We need the deck that ties a small ducted quadcopter together, 5,000 a year. From the motors' midpoint (x right, y forward, mm), four motors hang below it at (±48.7, ±37.6), each on four M2 screws on a 9 mm circle, with a 4 mm clip on the shaft's end. Each lifts 2.8 N. M2 screws from above hold a plastic guard under it at (±17.5, 18.1), (±20.6, -0.2), (±9.5, -46.5) and (±10.1, -79). Strap rails also need threads at (±20.6, -41.2).

A circuit board hangs on M2 screws 18 mm out from (0, -11.6), ahead, behind and to each side, and another at (±9.5, -67.7). A 10.2 x 5.2 mm battery socket comes up at y -61 and a receiver's lead passes at y -76.5. The battery lies on top from y 6.6 to -51.4. Ahead of y 10, a camera module 28.4 mm wide drops through the deck and rests on it at the front guard screws; two rubber flanges 4.8 mm across hang down from it at (±10.2, 10.6). Composites aren't available.

The deck is flat, so it is laser cut from 2 mm 7075-T6; the countersinks and the two threads are drilled and tapped in a jig, and the plate is anodised.

Each arm tapers from about 14 mm at the root to under 10 mm just short of the motor, as the bending does. The rear arms are longest: 2.8 N × 37 mm / (14.7 × 2² / 6 mm³) = 11 MPa, far below yield. The tip rises about 0.1 mm.

In front the plate splits into a fork with 29 mm between its prongs, which lets the camera module through and carries it at (±17.5, 18.1). Holes of 4.6 mm clear the shaft clips. The main board's screws and the guard's pair at y -46.5 are countersunk, so no head stands up under the battery. The socket's opening follows its keyed outline with 0.25 mm of play a side.

The model, in FreeCAD:

```python
"""Main plate. Deck, four arms and the fork that takes the front module."""

import math
import FreeCAD as App
import Part
from FreeCAD import Vector

MOTOR_X, MOTOR_Y = 48.7, 37.6
MOTORS = [(MOTOR_X, MOTOR_Y), (MOTOR_X, -MOTOR_Y), (-MOTOR_X, -MOTOR_Y), (-MOTOR_X, MOTOR_Y)]
PLATE_Z, PLATE_T = 25, 2  # height above the floor
DECK = PLATE_Z + PLATE_T
M2 = 2
M2_CLEAR = 2.2
PLAY = 0.25
LUG_SCREW, RAIL_X, RAIL_Y, RAIL_SPAN = (17.5, 18.1), 20.6, -20.7, 41
RAIL_FRONT, RAIL_REAR = (RAIL_X, RAIL_Y + RAIL_SPAN / 2), (RAIL_X, RAIL_Y - RAIL_SPAN / 2)
WAIST_SCREW, POWER_SCREW, TAIL_SCREW = (9.5, -46.5), (9.5, -67.7), (10.1, -79)
ARM = [(24.6, 2.7, 1), (46.8, 28.6, 1), (49.8, 29.1, 1), (56.8, 36, 1), (56.8, 39.5, 2), (55.2, 42.7, 2), (54, 47, 1), (49, 47, 1), (40.3, 38.3, 1), (39.8, 35.3, 1)]
FORK = [(20.5, 19.3, 1.5), (18, 21.6, 2), (14.5, 21.6, 0.6), (14.5, 6.8, 1), (7.4, 6.8, 1), (5.6, 9.6, 1)]
TAIL = [(12.6, -86.6, 1.5), (14.4, -48.5, 1.5), (23, -43.5, 1), (23, -37.4, 1), (17, -35, 1.5), (17, -16.4, 1.5)]
PLATE = TAIL + [(x, -y, r) for x, y, r in reversed(ARM)] + ARM + FORK
MOTOR_CIRCLE, SHAFT_HOLE, SUNK_HOLE = 9, 4.6, 4
SOCKET_Y = -61
SOCKET_W = 10.2
SOCKET_T = 5.2
GNSS_SLOT = (-76.5, 6, 2.6)  # y, length, width
MAIN_Y = -11.6
MAIN_HOLES = 25.5
MAIN_SCREWS = [(MAIN_HOLES / math.sqrt(2) * u, MAIN_Y + MAIN_HOLES / math.sqrt(2) * v) for u, v in ((0, 1), (1, 0), (0, -1), (-1, 0))]


def both(half):
    """A right half outline and its mirror image."""
    return list(half) + [(-c[0], *c[1:]) for c in reversed(half)]


def pairs(*places):
    """Each place on the right, then on the left."""
    return [(side * p[0], *p[1:]) for p in places for side in (1, -1)]


def closed(runs):
    """The face inside runs of three points (an arc), joined by straight lines."""
    edges = []
    for run, following in zip(runs, runs[1:] + runs[:1]):
        edges.append(Part.Arc(*run).toShape())
        edges.append(Part.LineSegment(run[-1], following[0]).toShape())
    return Part.Face(Part.Wire(edges))


def outline(corners):
    """The face inside corners (u, v, radius)."""
    points, runs = [Vector(u, v, 0) for u, v, r in corners], []
    for k, (p, corner) in enumerate(zip(points, corners)):
        a, b = (points[k - 1] - p).normalize(), (points[(k + 1) % len(points)] - p).normalize()
        half, r = a.getAngle(b) / 2, corner[2]
        runs.append((p + a * (r / math.tan(half)), p + (a + b).normalize() * (r / math.sin(half) - r), p + b * (r / math.tan(half))))
    return closed(runs)


def socket_outline(play=0.0):
    """The keyed outline of an XT30 socket."""
    w, t = SOCKET_W / 2 + play, SOCKET_T / 2 + play
    return outline([(w, -t, 0.6), (w, t, 0.6), (1.4 - w, t, 0.6), (-w, t - 1.4, 0.6), (-w, 1.4 - t, 0.6), (1.4 - w, -t, 0.6)])


def slot_outline(length, width):
    """A slot along x with round ends."""
    r = width / 2
    x = length / 2 - r
    return closed([
        (Vector(x, -r, 0), Vector(x + r, 0, 0), Vector(x, r, 0)),
        (Vector(-x, r, 0), Vector(-x - r, 0, 0), Vector(-x, -r, 0)),
    ])


def slab(face, x=0, y=0):
    """The face moved to (x, y) and extruded through the plate's thickness."""
    return face.translated(Vector(x, y, PLATE_Z)).extrude(Vector(0, 0, PLATE_T))


def hole(x, y, diameter):
    """A round hole through the plate."""
    return Part.makeCylinder(diameter / 2, PLATE_T, Vector(x, y, PLATE_Z))


cuts = []
for x, y in MOTORS:
    cuts.append(hole(x, y, SHAFT_HOLE))
    for u, v in ((1, 0), (0, 1), (-1, 0), (0, -1)):
        cuts.append(hole(x + u * MOTOR_CIRCLE / 2, y + v * MOTOR_CIRCLE / 2, M2_CLEAR))
for x, y in pairs(LUG_SCREW, RAIL_FRONT, POWER_SCREW, TAIL_SCREW):
    cuts.append(hole(x, y, M2_CLEAR))
for x, y in pairs(RAIL_REAR):
    cuts.append(hole(x, y, M2))
cuts.append(slab(socket_outline(PLAY), 0, SOCKET_Y))
cuts.append(slab(slot_outline(*GNSS_SLOT[1:]), 0, GNSS_SLOT[0]))

sink = (SUNK_HOLE - M2_CLEAR) / 2  # depth of a 90 degree countersink
for x, y in MAIN_SCREWS + pairs(WAIST_SCREW):
    cuts.append(hole(x, y, M2_CLEAR))
    cuts.append(Part.makeCone(M2_CLEAR / 2, SUNK_HOLE / 2, sink, Vector(x, y, DECK - sink)))

plate = slab(outline(both(PLATE))).cut(cuts)

result = plate
Part.show(result)
```
